A robot's shin is two flat aluminium plates, 7 mm thick, with their inner faces 24 mm apart. This part ties them together at three places along the shin, and 600 are needed a year.

When the hip turns the leg on its own axis, with up to 30 N m, the plates try to slide and rotate against each other. The ties must prevent that, or the foot lags behind the hip. At each place both plates have two countersunk holes for M5 x 16 screws on their centre line, 28 mm apart along the shin.

Ropes with 8 mm turnbuckles run between the plates, 30 mm ahead of and behind that line. Keep at least 5 mm away from them.

A round pillar with one screw at each end would act as a pivot, and the plates could turn on it. Two screws, 28 mm apart, turn each tie into a small beam that resists this as a couple.

The shape follows from the screws: a block with round ends, 40 mm long, 12 mm wide and 24 mm high. The width leaves 3.5 mm of metal beside each M5 thread, and the turnbuckles pass 20 mm away.

An M5 x 16 screw reaches 9 mm past the 7 mm plate, so threads enter 9 mm from each end with some run-out. A 4.2 mm drill goes right through, and serves both of them.

I mill it from 6061-T6. What matters is that the two end faces are flat and parallel, since the plates are clamped to them.

The model, in build123d:

```python
"""Shin spacer. A cross block. Two screws hold it to each plate, so that the plates can't turn on it when the hip twists the leg"""

import math
from functools import cache
from build123d import *

PITCH = {2.5: 0.45, 3: 0.5, 4: 0.7, 5: 0.8, 6: 1, 8: 1.25}
LEAD_IN = 0.3
SHIN_SPACER_W, SHIN_SPACER_SPAN = 12, 28  # across, and between its two screws
SHIN_X = (12, 19)
FLIP = Rot(0, 180, 0)


def section_of(points, lead=LEAD_IN):
    """The half section (r, z) of a round piece, with a lead-in on each square outside corner."""
    corners = [Vector(p) for p in points]
    turn = math.copysign(1, sum(a.cross(b).Z for a, b in zip(corners, corners[1:] + corners[:1])))
    broken = []
    for a, b, c in zip(corners[-1:] + corners, corners, corners[1:] + corners[:1]):
        into, out = b - a, c - b
        if lead and b.X and min(into.length, out.length) > 2.5 * lead and turn * into.normalized().cross(out.normalized()).Z > 0.99:
            broken += [b - into.normalized() * lead, b + out.normalized() * lead]
        else:
            broken.append(b)
    return Face(Wire.make_polygon([(p.X, 0, p.Y) for p in broken]))


def ring(r0, r1, z0, z1):
    return [(r0, z0), (r1, z0), (r1, z1), (r0, z1)]


def cutter(points):
    return Solid.revolve(section_of(points, 0), 360, Axis.Z)


@cache
def plain(d, depth):
    """Hole cutters start on the face at z = 0 and point to -z, as their screws do."""
    return cutter(ring(0, d / 2, 0, -depth))


@cache
def tapped(d, reach):
    """A blind thread for a screw that goes in by reach, with the tap's run-out and the drill's point."""
    core, thread = (d - PITCH[d]) / 2, reach + 1.6 * PITCH[d]
    drilled = thread + 1.6 * PITCH[d]
    return cutter([(0, 0), (d / 2, 0), (d / 2, -thread), (core, -thread), (core, -drilled), (0, -drilled - core * math.tan(math.radians(20)))])


def holes(tool, *places):
    add([place * tool for place in places], mode=Mode.SUBTRACT)


gap, spots = 2 * SHIN_X[0], [Pos(0, k * SHIN_SPACER_SPAN / 2) for k in (-1, 1)]
with BuildPart() as p:
    with BuildSketch():
        SlotCenterToCenter(SHIN_SPACER_SPAN, SHIN_SPACER_W, rotation=90)
    extrude(amount=gap)
    holes(plain(5 - PITCH[5], gap), *(at * FLIP for at in spots))
    holes(tapped(5, 9), *(at * end for at in spots for end in (Pos(0, 0, gap), FLIP)))

result = p.part
```
